A robot's elbow turns on two taper roller bearings, one in each ear of the lower arm. Each needs a cap that holds the bearing's cup in, sets its preload and keeps dirt out.

Measured from the ear's machined outer face:
- The ear is 88 mm across, with three M5 threads, 12 deep, on a 72 circle.
- The bore is 55. The cup's back lies 3 inside, and its face runs from 44 to 54 across.
- Shim rings of 45 x 55 go between cup and cap, nominally 0.5 thick.
- The elbow shaft's end, 36 across, turns inside and stands up to 1 mm out of the ear.

The cup pushes outward with up to 3 kN when the elbow works hardest. Spatter and grinding dust fall on the outside. We build 800 a year.

The cap is turned from 6061 bar, drilled and countersunk on the mill, and painted on the outside only. The spigot and the flange's underside are masked: a coat of 0.05 would bring the spigot to 55.06, too big for the bore, and would upset the preload.

A spigot of 54.96 enters the bore by 2.5, so the nominal 0.5 shim just fills the rest. A thicker or thinner shim then sets the preload without touching the cap. The spigot is a ring, bored to 46, so it presses on the cup's face and stays off the cone.

That 46 mm recess goes on 2 mm into the flange. It clears the turning shaft end by 1 mm and leaves 3 mm of metal over it.

The flange is 88 across, like the ear, and 5 thick. This takes three countersunk M5 heads, about 3 deep, flush with the face. Three M5 screws at roughly 6.5 kN each hold the 3 kN thrust with plenty in hand.

CAD program (CadQuery, mm):

```python
"""Elbow cap."""

import cadquery as cq

LEAD = 0.5  # lead-in chamfers
SLIP = 0.04  # play of a pilot, taken off the shaft
CLEAR = {3: 3.4, 4: 4.5, 5: 5.5, 6: 6.6, 8: 9, 10: 11, 16: 18}

ARM_W = 104
ELBOW_BEARING, ELBOW_SHIM = (30, 55, 17, 13, 17), 0.5  # the shims are picked for the preload
ELBOW_CAP_D, ELBOW_CAP_T, ELBOW_CAP_PCD = 88, 5, 72
EAR_Y = ARM_W / 2 + 1  # the machined pads under the elbow caps
ELBOW_SEAT_Y = EAR_Y - 3  # backs of the elbow's bearing cups
CAP_SPIGOT = EAR_Y - ELBOW_SEAT_Y - ELBOW_SHIM

cap = (
    cq.Workplane("XY")
    .circle(ELBOW_CAP_D / 2)
    .extrude(ELBOW_CAP_T)
    .faces("|Z")
    .edges()
    .chamfer(LEAD)
    .faces("<Z")
    .workplane()
    .circle((ELBOW_BEARING[1] - SLIP) / 2)
    .extrude(CAP_SPIGOT)
    .faces("<Z")
    .workplane()
    .circle(46 / 2)
    .cutBlind(-(CAP_SPIGOT + 2))
    .faces("<Z")
    .edges()
    .chamfer(LEAD)
    .faces(">Z")
    .workplane()
    .polarArray(ELBOW_CAP_PCD / 2, 90, 360, 3)
    .cskHole(CLEAR[5], 11.4, 90)
)

result = cap
```
